We need a connection point for the crusher frame's own earth lead, one per machine and 20 a year.

It goes on the rear edge of the far side plate, 450 mm above the foundation. That edge is upright, flat and 88.9 mm wide, and the point sits on its middle line. The frame is painted all over.

The lead is a 35 mm² flexible cable, 10 mm thick, with a ring lug for M12. It comes up from the foundation, tied to a rail on the same edge. The rail's outer face stands 48 mm off the edge. The lead should reach its lug without a kink.

An M12 stud clamps the lug and has to be screwed in 18 mm deep. The place is outdoors, in dust and rain, and the frame shakes at 220 rpm. Apart from the nut's clamping there is no load.

The lead needs bare metal in good contact with the frame, at the height at which the cable arrives. A short round boss gives both. I saw it from mild steel bar, S235, which welds easily and carries no load worth a stronger grade.

It is 48 mm long, so its face is level with the outer face of the cable rail. The lead then runs on to its lug almost straight.

The diameter is 50.8 mm. On the 88.9 mm edge that leaves 19 mm to each side for a weld all round, and the end face has ample room for the lug. This face is kept free of paint, or the lug would sit on an insulating film. Bare S235 rusts in the rain, though, and rust under the lug spoils the contact as paint does. So the face is cleaned bright and coated with acid-free grease before the lug goes on, and the tightened joint is greased all over. Rain wears the outer grease away in time, so it is renewed whenever the joint is checked.

The M12 hole is 28 mm deep. The stud takes 18 mm, one and a half times its diameter, and the rest is room for the tap. The hole is blind, with 20 mm of solid steel behind it, so no water gets in from the weld side.

The model, in OpenSCAD:

```openscad
// Earth boss. z = 0 is the bare face under the lug, and z points away from the frame;
// the end at z = -earth_boss_length is welded to the side plate's edge.
// The bare face gets no paint, but acid-free grease before the lug goes on.

$fn = 96;

earth_boss_d = 50.8;
earth_boss_length = 48;
earth_tap_d = 12;
earth_tap_depth = 28;
eps = 0.01;

difference() {
    translate([0, 0, -earth_boss_length])
        cylinder(d = earth_boss_d, h = earth_boss_length);

    translate([0, 0, -earth_tap_depth])
        cylinder(d = earth_tap_d, h = earth_tap_depth + eps);
}
```
